- Loose floor of a balance's weighing chamber. It catches spills, lifts out without tools and is wiped with water or 70% ethanol. 2,500 a year.
- Datum: the pan's axis, on the housing's floor; y rearward.
- Panes at y = -71.3 and 95.5, sliding doors at x = ±83. Corner posts fill x beyond ±75, y below -63, and x beyond ±70, y above 87.
- A collar round the axis, 15.6 mm across, and three 4 mm pins at (0, 62.2) and (±53.9, -31.1) stand up from the floor.
- Finger recesses in the floor at y = 0, 26 mm wide, run from x = ±74 outward.
- A draught ring stands on the plate. A sprung contact at (-52, 59) touches it from below, to drain charge from both.
- If a 1 kg vessel (9.8 N) is set down, the pan's support sinks onto the plate. Its foot, 9.2 to 10.7 mm in radius, hangs 3 mm above the floor.

Spills, ethanol and static charge all meet here, so the plate is bare stainless steel: it won't rust, and it conducts to the contact below without a coating in the way. It is flat, so it is laser cut with no tooling, then tumbled to take the edges off for bare hands, and passivated.

The outline fills the chamber, 164.8 x 166.2 mm, with 0.3 mm free at the panes, 0.6 mm at the doors and 0.5 mm round the posts. At each side 8.4 mm of it lies over the finger recess, enough to lift by.

Three 4.8 mm holes drop over the pins with about 0.4 mm of play. The middle hole is 16.4 mm, which clears the collar but stays inside the support's foot, so in an overload that lands wholly on metal.

At 1.21 mm thick the plate leaves 1.8 mm under the support in normal use. It lies on the housing's floor, which takes the 9.8 N.

The model, in build123d:

```python
"""Floor plate, its underside at z = 0. The pan's axis is at y = -7 here, so each y is 7 mm less than in the brief."""

from build123d import *

UP = (0, 0, 1)
GLASS, PLAY = 3, 0.3
DOOR_X = 83
FRONT_PANE_Y = -81.3
REAR_PANE_Y = 88.5
FRONT_POST = (75, -84, 89.5, -70)
REAR_POST = (70, 80, 82.5, 94)
PAN_Y = -7
FLOOR_T = 1.21
RING_D = 133
RING_WALL = 2
RING_PIN_D = 4
RING_PINS = [(p.position.X, p.position.Y + PAN_Y) for p in PolarLocations(RING_D / 2 - RING_WALL - PLAY - RING_PIN_D / 2, 3, 90).local_locations]
COLLAR_D = 15.4


def rounded(points):
    """A face from corners (x, y) or (x, y, radius)."""
    with BuildSketch() as sketch:
        with BuildLine():
            Polyline([p[:2] for p in points], close=True)
        make_face()
        for x, y, radius in (p for p in points if len(p) > 2):
            fillet(sketch.vertices().sort_by_distance((x, y, 0))[0], radius)
    return sketch.sketch


def both_sides(half):
    """The corners of an outline that is symmetric about x = 0, from its right half."""
    return [*half, *[(-x, *rest) for x, *rest in reversed(half)]]


def floor_outline():
    half, front, rear = DOOR_X - 2 * PLAY, FRONT_PANE_Y + GLASS + PLAY, REAR_PANE_Y - PLAY
    fx, fy, rx, ry = FRONT_POST[0] - 0.5, FRONT_POST[3] + 0.5, REAR_POST[0] - 0.5, REAR_POST[1] - 0.5
    return both_sides([(fx, front, 1), (fx, fy, 3), (half, fy, 1), (half, ry, 1), (rx, ry, 6), (rx, rear, 1)])


with BuildPart() as plate:
    with BuildSketch():
        add(rounded(floor_outline()))
        with Locations((0, PAN_Y)):
            Circle(COLLAR_D / 2 + 0.5, mode=Mode.SUBTRACT)
        with Locations(RING_PINS):
            Circle(RING_PIN_D / 2 + 0.4, mode=Mode.SUBTRACT)
    extrude(amount=FLOOR_T, dir=UP)

result = plate.part
```
